Turning a 16-tooth steel pinion of module 0.5, with teeth 10 mm long, lifts a microscope's stage through this part, 4,000 of which are needed a year. It is fixed to the stage's slide, whose face lies 18.3 mm ahead of the pinion's axis, over a shim of nominally 0.5 mm that sets the mesh; the slide has M3 threads 23.5 and 39.5 mm above the axis in the reference position, and moves 13 mm down and 6.7 mm up from there. The part passes a guide slot 15.2 mm wide and a window 12 mm wide round the pinion, and it must itself meet the stops, a slot end 24.5 mm below the axis and a screw tip 52.2 mm above it, 3.3 mm behind the slide's face, when a student forces 250 N through the teeth.

The stops fix the length: from 24.5 - 13 = 11.5 mm below the axis to 52.2 - 6.7 = 45.5 mm above it, so 57 mm. One bar then serves as rack and as stop at both ends.

It is sawn from drawn brass, 10 mm wide and 14.3 mm deep. The width matches the pinion's teeth and leaves 1 mm at each side in the window. Brass C360 cuts cleanly and runs well against steel. With a form factor of 0.485, 250 N bends a tooth with 250 / (10 x 0.5 x 0.485) = 103 MPa.

Only the lower part is toothed. The pinion's contact moves from 6.7 mm below the reference height to 13 mm above it, and 18 gaps from 11 mm below to 15.7 mm above cover that with some to spare.

The plain upper part takes the two M3 screws. Their heads are countersunk into its back face.

The part in FreeCAD (millimetres):

```python
"""Focus rack, in the reference position.

The pinion's axis runs along x at y = 121, z = 129.5; z points up, and the slide lies toward -y.
"""

import math
import FreeCAD as App
import Part
from FreeCAD import Vector

FOCUS_Y = 121
FOCUS_Z = 129.5
MODULE = 0.5
PINION = 16
GUIDE_Y = 97.7
RACK_Z = (118, 175)
FOCUS_WAY = (24, 5)
UP = Vector(0, 0, 1)
BACK = Vector(0, 1, 0)
FRONT = Vector(0, -1, 0)


def tan(angle):
    return math.tan(math.radians(angle))


def rack(teeth):
    """Gaps of a rack: a point of the pitch line with a gap on it, the rack's way, the teeth's way, first and last gap."""
    at, along, up, first, last = teeth
    side, half = along.cross(up), MODULE * math.pi / 4 + 0.02
    low, high = -1.25 * MODULE, 1.1 * MODULE
    a, b = half + low * tan(20), half + high * tan(20)
    points = [at + along * x + up * h - side * 30 for x, h in [(a, low), (b, high), (-b, high), (-a, low)]]
    gap = Part.Face(Part.makePolygon(points + points[:1])).extrude(side * 60)
    return [gap.translated(along * (k * math.pi * MODULE)) for k in range(first, last + 1)]


def drill(at, along, d, depth, countersink):
    """A hole with a 90 degree countersink."""
    r, sink = d / 2, countersink / 2
    return [Part.makeCylinder(r, depth, at, along), Part.makeCone(sink, r, sink - r, at, along)]


RACK_BACK, PITCH_R = GUIDE_Y + FOCUS_WAY[1], MODULE * PINION / 2
RACK_TOP = FOCUS_Y - PITCH_R + MODULE
RACK_HOLES = [Vector(0, RACK_TOP, z) for z in (153, 169)]
FOCUS_RACK = (Vector(0, FOCUS_Y - PITCH_R, FOCUS_Z), UP, BACK, -7, 10)
RACK_W, SHIM = 10, 0.5  # the shim is picked from 0.2 to 0.8 to set the mesh

body = Part.makeBox(
    RACK_W,
    RACK_TOP - RACK_BACK - SHIM,
    RACK_Z[1] - RACK_Z[0],
    Vector(-RACK_W / 2, RACK_BACK + SHIM, RACK_Z[0]),
)
for at in RACK_HOLES:
    for tool in drill(at, FRONT, 3.4, 16, countersink=7):
        body = body.cut(tool)

result = body.cut(rack(FOCUS_RACK))
Part.show(result)
```
